We need the lower neck of an indicator head. It joins the head to its holder and guides the measuring spindle. Take the head's underside as zero.

Above zero, the head has a 7.00 mm bore, 12 mm deep; a moving carrier comes down to 13.5 mm. Below zero, the neck goes into a standard 9.525 mm (3/8 in) bore, in our frame or in a customer's stand. Our frame begins 1 mm below zero, and a 5 mm set screw presses on the neck's side 9.5 mm below zero. The spindle is 3.985 mm and slides 12.5 mm with as little shake as possible. Its contact holder, 7.6 mm across, rises to 14.7 mm below zero.

A hard press on the head's lever bends the neck with 4 N·m. It runs dry in paper dust. Quantity: 10,000 a year.

The bearing and both outside diameters must share one axis, so the stem is turned from 303 stainless bar in one chucking. The steel resists rust without plating, which would change the fits.

The shank is 9.495 mm, 0.03 mm under the standard bore. It is 14 mm long and stops 0.7 mm above the risen contact holder. The set screw presses on a wall 2.7 mm thick, which protects the bearing from being pinched.

The upper seat is 6.97 mm and 12 mm long, bonded with retaining compound. It is the weakest section: 4 N·m on a 6.97 mm tube with a 4 mm bore gives about 135 MPa, below the steel's yield.

The 4 mm bore gives the spindle 0.015 mm of play over nearly 26 mm. Its upper mouth opens to 4.6 mm to lead the spindle in.

CAD program (FreeCAD, mm):

```python
"""Stem. z = 0 is the shoulder under the body."""

import FreeCAD as App
import Part
from FreeCAD import Vector

stem_d = 9.525  # 3/8 in indicator stem
bore_d = 4
mouth_d = 4.6
seat_d, seat_play = 7, 0.03  # for retaining compound
stem_len, stem_seat, stem_play = 14, 12, 0.03


def turned(*profile):
    """A solid about z through (diameter, z) points."""
    points = [Vector(d / 2, 0, z) for d, z in profile]
    face = Part.Face(Part.makePolygon(points + points[:1]))
    return face.revolve(Vector(0, 0, 0), Vector(0, 0, 1), 360)


shank, seat = stem_d - stem_play, seat_d - seat_play

result = turned((bore_d, -stem_len), (shank - 0.6, -stem_len), (shank, 0.3 - stem_len), (shank, 0), (seat, 0),
                (seat, stem_seat - 0.8), (seat - 0.5, stem_seat), (mouth_d, stem_seat), (bore_d, stem_seat - (mouth_d - bore_d) / 2))
Part.show(result)
```
